- Ties a free-standing control cabinet to the floor, one near each corner. Eight a year.
- Welded to the cabinet's plinth, a 3 mm sheet wall that stands on the floor.
- Takes an M12 floor anchor with a washer 24 across, tightened with a spanner from above.
- From 100 mm above the floor, the cabinet overhangs the plinth by 10 mm, and its doors in front by 23.5 mm.
- The cabinet is 2,310 high, 400 deep and 150 kg. If somebody pulls at its top with 500 N, each lug on the far side holds about 1.1 kN.
- Dry indoor floor; coated with the cabinet.

The anchor pulls down on a short cantilever, so this is a flat tab lying on the floor. I make it 60 wide, 50 long and 12 thick.

The hole is 30 mm from the plinth. That leaves 18 mm between washer and wall for the spanner, and 20 mm from the hole's centre to the outer edge. The shut doors end 6.5 mm short of the anchor's axis, so in front a flat ring spanner goes in under them, where it has 88 mm of height above the tab. At the weld the load makes 1,100 N x 30 mm = 33 N m, or 23 MPa in the tab. The thin plinth wall is the tender side, and the 60 mm width spreads the pull along it. Even so, 33 N m over 60 x 3 mm would be 367 MPa, and S235 yields at 235 MPa, so the wall can't hold the tab as a cantilever. The floor does: the tab's outer edge bears on it, 20 mm beyond the anchor, with up to 1,100 N x 30 / 20 = 1,650 N. The tab then sees 30 MPa beside its hole. The floor's push adds to the anchor's pull, which comes to about 2.8 kN, so the anchor must be one that may carry at least 3 kN in that floor.

The hole is 13.5 mm, for a floor anchor that was drilled slightly off. S235 is laser-cut with its hole in one go. The two outer corners are rounded to 10 mm, because feet pass close by.

CAD program (CadQuery, mm):

```python
"""Anchor lug."""

import cadquery as cq

ANCHOR_LUG = (60, 50, 12)
CLEARANCE = {4: 4.5, 5: 5.5, 6: 6.6, 8: 9, 10: 11, 12: 13.5}

width, reach, thick = ANCHOR_LUG
lug = (
    cq.Workplane("XY")
    .box(width, reach, thick, centered=(True, False, False))
    .edges("|Z and >Y")
    .fillet(10)
    .faces(">Z")
    .workplane(origin=(0, reach - 20, thick))
    .hole(CLEARANCE[12])
)

result = lug
```
